- Rotor of a vacuum pump's final stage, 1,500 rpm, in oil at 70 °C; 3,000 a year.
- Datum: middle of the stage, plus towards the drive.
- Stage: 20 mm long, bore 60 mm, its axis 5 mm off the shaft. Needed: 0.03 mm sealing gap and 0.06 mm end play.
- Two opposed vanes, 7.9 mm thick, square-ended and as long as the stage, share a spring across the axis.
- Bronze bushes, bore 22.00 mm, at +10.5 to +19.5 and −27 to −18. Play 0.04 mm.
- A seal lip runs on 22 mm at −15.5 to −16.
- Drive: a tang 5.9 mm thick on a 12 mm round, reaching from +20.75 to +16.75. About 0.5 N m.
- An oil-pump blade, 5.9 mm thick, crosses the shaft between −31 and −27.
- Gas load: 100 N sideways.

Bushes, seal and vanes all rub on this piece, so it is 42CrMo4, turned, slotted, nitrided and ground.

The drum is 49.94 mm across, which leaves 0.03 mm at the top of the bore, and 19.94 mm long for the end play. Journals are 21.96 mm. Shallow reliefs beside the drum let the wheel run out.

The vane slot is 8 mm wide and goes right through, so the spring can join both vanes. Square vane ends need full width to the drum's faces, so the slot's round ends run 4 mm into the journals. They stop at 14 mm, short of the seal lip.

The tang's socket is 6 mm wide, 17 mm long and closed at the sides, so the journal stays whole around it. Only 2.2 mm of steel lies between socket and vane slot; the small torque permits that. A 6 mm slot across the nose drives the oil blade.

The model, in OpenSCAD:

```openscad
// Second rotor. A closed socket in the stub takes the first rotor's tang, and a slot in the nose takes the oil vane.

$fn = 96;
eps = 0.01;

RUN = 0.04;
ROTOR_D = 49.94;
FIRST_L = 80;
SECOND_L = 20;
PLATE_T = 21;
MIDDLE_T = 25;
JOURNAL_D = 22;
LONG_BUSH = 13;
SHORT_BUSH = 9;
END_PLAY = 0.06;
RELIEF = [0.3, 1.6];
VANE_T = 8;
TANG_T = 6;
TANG_L = 4;
TANG_SLOT_L = 17;
POOL_X = (SHORT_BUSH - LONG_BUSH) / 2;  // the gap between the two middle bushes
FIRST_X = -PLATE_T - FIRST_L / 2;
MIDDLE_X = FIRST_X - FIRST_L / 2 - MIDDLE_T / 2;
SECOND_X = MIDDLE_X - MIDDLE_T / 2 - SECOND_L / 2;
END_X = SECOND_X - SECOND_L / 2 - PLATE_T / 2;
STACK_END = END_X - PLATE_T / 2;
PUMP_L = 4;
OIL_VANE_T = 6;

ROTOR_R = ROTOR_D / 2;
JOURNAL_R = (JOURNAL_D - RUN) / 2;
SECOND_FACE = (SECOND_L - END_PLAY) / 2;
ROTOR_GAP = 0.5;
STUB_END = MIDDLE_X + POOL_X - ROTOR_GAP / 2 - SECOND_X;
NOSE_END = STACK_END + 0.05 - SECOND_X;
NOSE_SLOT = STACK_END + PUMP_L - SECOND_X;

// With a grinding relief beside each face of the drum.
RELIEF_R = JOURNAL_R - RELIEF[0];
RELIEF_END = SECOND_FACE + RELIEF[1];
SECOND_ROTOR = [
    [0, NOSE_END], [JOURNAL_R - 0.3, NOSE_END], [JOURNAL_R, NOSE_END + 0.3],
    [JOURNAL_R, -RELIEF_END], [RELIEF_R, -RELIEF_END], [RELIEF_R, -SECOND_FACE],
    [ROTOR_R, -SECOND_FACE], [ROTOR_R, SECOND_FACE],
    [RELIEF_R, SECOND_FACE], [RELIEF_R, RELIEF_END], [JOURNAL_R, RELIEF_END],
    [JOURNAL_R, STUB_END - 0.5], [JOURNAL_R - 0.5, STUB_END], [0, STUB_END]
];

// A round-ended slot along y, sized between its end centres.
module slot(centres, width) {
    hull()
        for (way = [-1, 1])
            translate([0, way * centres / 2])
                circle(d = width);
}

difference() {
    rotate_extrude()
        polygon(SECOND_ROTOR);

    // vane slot
    rotate([90, 0, 0])
        linear_extrude(2 * (ROTOR_R + 1), center = true)
            slot(SECOND_L, VANE_T);

    // tang socket
    translate([0, 0, STUB_END - TANG_L])
        linear_extrude(TANG_L + eps)
            slot(TANG_SLOT_L - TANG_T, TANG_T);

    // oil vane slot
    translate([-OIL_VANE_T / 2, -JOURNAL_D, NOSE_END - eps])
        cube([OIL_VANE_T, 2 * JOURNAL_D, NOSE_SLOT - NOSE_END + eps]);
}
```
